A robot vacuum's right wheel hangs on a swinging gearbox, of which this is the inner half. Measure x ahead of and z above the axle, y out from the robot's middle. A 13 × 5 mm bearing sits on the axle; 3 mm gear pins stand at (23.2, 6.2) and (46.4, 12.4); gears up to 39.5 mm across fill y 95 to 113, where a cover closes, on three 2.9 mm thread-forming screws at (4, 26.5), (72, 15) and (38, −15.5). The motor, 27.7 mm with a 10 mm boss and two M2.5 screws 17 apart, lies inward of y 93 at (63.3, −4.5). About that line the arm swings 24° in a 32.3 mm bore at y 90 to 92. A roof slot, x 49.3 to 76, y 92.7 to 103.4, z 38.5, gives the stops. A spring of 0.6 mm wire pulls back with 10 N at (75.5, 44), y 96.5. Above the roof a lift switch's leaf, x 52 to 62, z 40 to 43, reaches in to y 101.3, and must be pressed when the wheel hangs. The deck's underside is at z 49, and at z 48 ahead of x 74.5. The wheel bears 16 N, with 1 N·m at most. Needed: 50,000 a year.

Gear centres must stay true, so the bearing seat, both pin seats and the motor's face belong to one open shell, whose mould opens along the shafts. PC-ABS takes the knocks when the arm meets its stops; walls are 2 mm.

A 32 mm collar round the motor is also the arm's pivot. Its 28.3 mm bore clears the can, and the motor's weight adds nothing to the swing.

A hollow horn reaches through the roof slot and meets both stops. The spring pulls 48.5 mm above the pivot, and the wheel is 63.3 mm behind it, so 10 N presses the wheel down with 10 × 48.5 / 63.3 = 7.7 N. A 1.1 mm barb on the horn's finger keeps the spring's eye on when the wheel hangs.

The bearing is gripped over 2.9 mm by 0.06 mm, after a lead-in. One gear pin is tight here, in a long boss; the other is only located, and held by the cover.

The part in build123d (millimetres):

```python
"""Right arm case. Here z = 0 is the floor, 35 below the axle; the left case is drawn, at positive y, and mirrored to negative y."""

import functools
import math
from build123d import *

DRAFT = 0.5  # least draft of the mouldings
WALL = 2  # the robot's mouldings
SIDES = (1, -1)  # left, right
PILOT = 2.4
BOSS_D = 6.2
PIN_GRIP = 0.06
MODULE = 0.8
SMALL_TEETH = 12
BIG_TEETH = 48
STAGE = MODULE * (SMALL_TEETH + BIG_TEETH) / 2
PIN_D = 3
MOTOR_D, MOTOR_SCREW_R, MOTOR_PAD = 27.7, 8.5, 0.5  # can size 385 and 395
WHEEL_R = 35
TRAIN_RISE, TRAIN_FALL = 15, -45
AXLE = (0, WHEEL_R)
SECOND, FIRST = [(k * STAGE * math.cos(math.radians(TRAIN_RISE)), WHEEL_R + k * STAGE * math.sin(math.radians(TRAIN_RISE))) for k in (1, 2)]
PIVOT = (FIRST[0] + STAGE * math.cos(math.radians(TRAIN_FALL)), FIRST[1] + STAGE * math.sin(math.radians(TRAIN_FALL)))
ARM_IN = 93
ARM_OUT = 115
ARM_SCREWS = [(4, 61.5), (72, 50), (38, 19.5)]
COLLAR_D = 32
HORN_X, HORN_Y, HORN_Z = (68, 76), 103, 75.5
WHEEL_SPRING = (-4.5, 75.5, 96.5, 79)  # from x, to x, y, z
WHEEL_WIRE = 0.6
FINGER_Z, BARB = 81.5, 1.1  # the arm's finger swings clear of the deck; its barb keeps the eye on when the wheel hangs
PLANES = {"x": Plane.YZ, "y": Plane.XZ, "z": Plane.XY}
WAYS = {"x": Vector(1, 0, 0), "y": Vector(0, 1, 0), "z": Vector(0, 0, 1)}


def tan(angle):
    return math.tan(math.radians(angle))


def outline(*corners):
    """A sketch through corners (u, v), or (u, v, radius) where they are rounded."""
    points, turns, edges = [Vector(*c[:2]) for c in corners], [], []
    for k, (p, corner) in enumerate(zip(points, corners)):
        if len(corner) < 3 or not corner[2]:
            turns.append((p, p, p))
            continue
        a, b = (points[k - 1] - p).normalized(), (points[(k + 1) % len(points)] - p).normalized()
        half, r = math.acos(a.dot(b)) / 2, corner[2]
        turns.append((p + a * (r / math.tan(half)), p + (a + b).normalized() * (r / math.sin(half) - r), p + b * (r / math.tan(half))))
    for (start, middle, end), (after, _, _) in zip(turns, turns[1:] + turns[:1]):
        if start is not end:
            edges.append(Edge.make_three_point_arc(start, middle, end))
        if (after - end).length > 1e-6:
            edges.append(Edge.make_line(end, after))
    return Face(Wire(edges))


def rect(u0, u1, v0, v1, r=0, grow=0):
    (u0, u1), (v0, v1) = sorted((u0, u1)), sorted((v0, v1))
    return outline((u0 - grow, v0 - grow, r), (u1 + grow, v0 - grow, r), (u1 + grow, v1 + grow, r), (u0 - grow, v1 + grow, r))


def disc(d, at=(0, 0)):
    return Face(Wire.make_circle(d / 2, Plane((at[0], at[1], 0))))


def discs(d, places):
    return [disc(d, at) for at in places]


def hull(*circles):
    """The band round circles (u, v, radius), given anticlockwise."""
    pairs, edges = list(zip(circles, circles[1:] + circles[:1])), []
    normals = [math.atan2(b[1] - a[1], b[0] - a[0]) - math.acos((a[2] - b[2]) / math.dist(a[:2], b[:2])) for a, b in pairs]
    on = lambda c, angle: (c[0] + c[2] * math.cos(angle), c[1] + c[2] * math.sin(angle))
    for k, (a, b) in enumerate(pairs):
        sweep_by = (normals[k] - normals[k - 1]) % math.tau
        edges.append(Edge.make_three_point_arc(on(a, normals[k - 1]), on(a, normals[k] - sweep_by / 2), on(a, normals[k])))
        edges.append(Edge.make_line(on(a, normals[k]), on(b, normals[k])))
    return Face(Wire(edges))


def prism(sketch, a, b, axis="z", draft=DRAFT):
    """The sketch, in (x, y), (x, z) or (y, z), drawn from a to b along the axis; it narrows toward b by the draft."""
    way = WAYS[axis] * math.copysign(1, b - a)
    face = (Pos(WAYS[axis] * a) * (PLANES[axis] * sketch)).face()
    solid = extrude(face, abs(b - a), dir=way, mode=Mode.PRIVATE).solid()
    if not draft:
        return solid
    flanks = [f for f in solid.faces() if abs(f.normal_at().dot(way)) < 0.5]
    return solid.draft(flanks, Plane(WAYS[axis] * a, z_dir=way), draft)


def pad(sketches, a, b, axis="z", draft=DRAFT, within=None, mode=Mode.ADD):
    """Adds drafted bosses, ribs or walls with their root at a; within: the body that trims them."""
    solids = [prism(s, a, b, axis, draft) for s in (sketches if isinstance(sketches, list) else [sketches])]
    add([part for s in solids for part in (s & within).solids()] if within else solids, mode=mode)


def pocket(sketches, a, b, axis="z", draft=DRAFT):
    """Cuts drafted pockets with their mouth at a."""
    pad(sketches, a, b, axis, draft, mode=Mode.SUBTRACT)


def holes(d, places, a, b, axis="z"):
    pocket(discs(d, places), a, b, axis, 0)


def bores(d, places, mouth, end, axis="z"):
    """Deep holes, on core pins with draft."""
    pocket(discs(d, places), mouth, end, axis, 0.6)


def bearing_seat(d, at, mouth, floor):
    """A seat along y: a lead-in, then 2.9 mm without draft, which grips the ring."""
    grip = floor + math.copysign(2.9, mouth - floor)
    pocket(disc(d - PIN_GRIP + 2 * abs(mouth - grip) * tan(5), at), mouth, grip, "y", 5)
    holes(d - PIN_GRIP, [at], grip, floor, "y")


def motor_screws(motor, toward):
    """A can's two screws, square to the line to the gear that it drives."""
    du, dv = (toward[0] - motor[0]) / STAGE, (toward[1] - motor[1]) / STAGE
    return [(motor[0] - s * MOTOR_SCREW_R * dv, motor[1] + s * MOTOR_SCREW_R * du) for s in SIDES]


def arm_outline(grow=0):
    big = MODULE * BIG_TEETH / 2 + 3.5 + grow
    return hull((*AXLE, big), (*PIVOT, 18 + grow), (*ARM_SCREWS[1], 6.5 + grow), (*FIRST, big), (*ARM_SCREWS[0], 6.5 + grow))


@functools.cache
def make_left_arm_case():
    floor, rim = ARM_IN + WALL, ARM_OUT - WALL
    _, hook_x, hook_y, hook_z = WHEEL_SPRING
    with BuildPart() as case:
        pad(arm_outline(), rim, ARM_IN, "y", 0.8)
        # the horn meets both stops; its finger takes the spring's eye, and its blade trips the lift switch
        (back, front), seat = HORN_X, hook_z - 1
        pad(outline((back, 52), (front, 52), (front, seat, 0.3), (front - 4, seat, 0.3), (front - 4, HORN_Z), (back, HORN_Z)), HORN_Y, ARM_IN, "y")
        throat, under = hook_x - WHEEL_WIRE / 2 - 0.33, hook_z + WHEEL_WIRE
        pad(outline((front - 3.5, seat - 1), (throat, seat - 1), (throat, under), (throat + BARB, under), (throat + BARB, under + 0.9), (throat, FINGER_Z), (front - 3.5, FINGER_Z, 0.6)), hook_y + 1.2, hook_y - 1.2, "y", 0)
        pad(outline((back, HORN_Z - 1), (front - 3.8, HORN_Z - 1), (front - 3.8, seat + 3, 1), (back, seat + 3, 1)), HORN_Y, HORN_Y - 2.7, "y")
        pad((rect(HORN_X[0] + 0.01, HORN_X[1] - 0.01, 45, HORN_Z) & arm_outline(0.2)).face(), HORN_Y - 0.5, rim, "y")  # a land over the horn, so that it leaves the mould
        pocket([arm_outline(-WALL), rect(HORN_X[0] + WALL, HORN_X[1] - WALL, 52, HORN_Z - WALL, 0.5) - arm_outline(0.3)], rim + 0.1, floor, "y", 0.8)
        pad(disc(COLLAR_D + 3.4, PIVOT), ARM_IN + 1, ARM_IN - 0.5, "y")
        pad(disc(COLLAR_D, PIVOT), ARM_IN, ARM_IN - 5, "y", 0.8)
        pad(disc(17, AXLE), floor - 1, floor + 5.5, "y", 1)
        pad(disc(7, FIRST), floor - 1, floor + 0.5, "y")
        pad(discs(5, motor_screws(PIVOT, FIRST)), floor - 1, floor + MOTOR_PAD, "y")
        pad(disc(7, SECOND), floor - 1, floor + 6, "y", 1)
        pad(discs(BOSS_D + 0.4, ARM_SCREWS), floor - 1, rim - 2.6, "y", 0.8)
        pocket(disc(MOTOR_D + 0.6, PIVOT), ARM_IN - 6, ARM_IN, "y", 1)
        holes(10.1, [PIVOT], ARM_IN - 1, floor + 1, "y")
        holes(2.8, motor_screws(PIVOT, FIRST), ARM_IN - 1, floor + 1, "y")
        bearing_seat(13, AXLE, floor + 5.6, floor + 0.5)  # for a 686 bearing
        holes(10.5, [AXLE], floor + 1, floor - 0.2, "y")
        holes(PIN_D, [FIRST], ARM_IN + 1, rim, "y")  # each pin is tight in its long boss, and located at its other end
        holes(PIN_D - PIN_GRIP / 3, [SECOND], ARM_IN + 1, rim, "y")
        bores(PILOT, ARM_SCREWS, rim - 2.6, floor + 2, "y")
    return case.part


left = make_left_arm_case()

with BuildPart() as right:
    mirror(left, Plane.XZ)

result = right.part
```
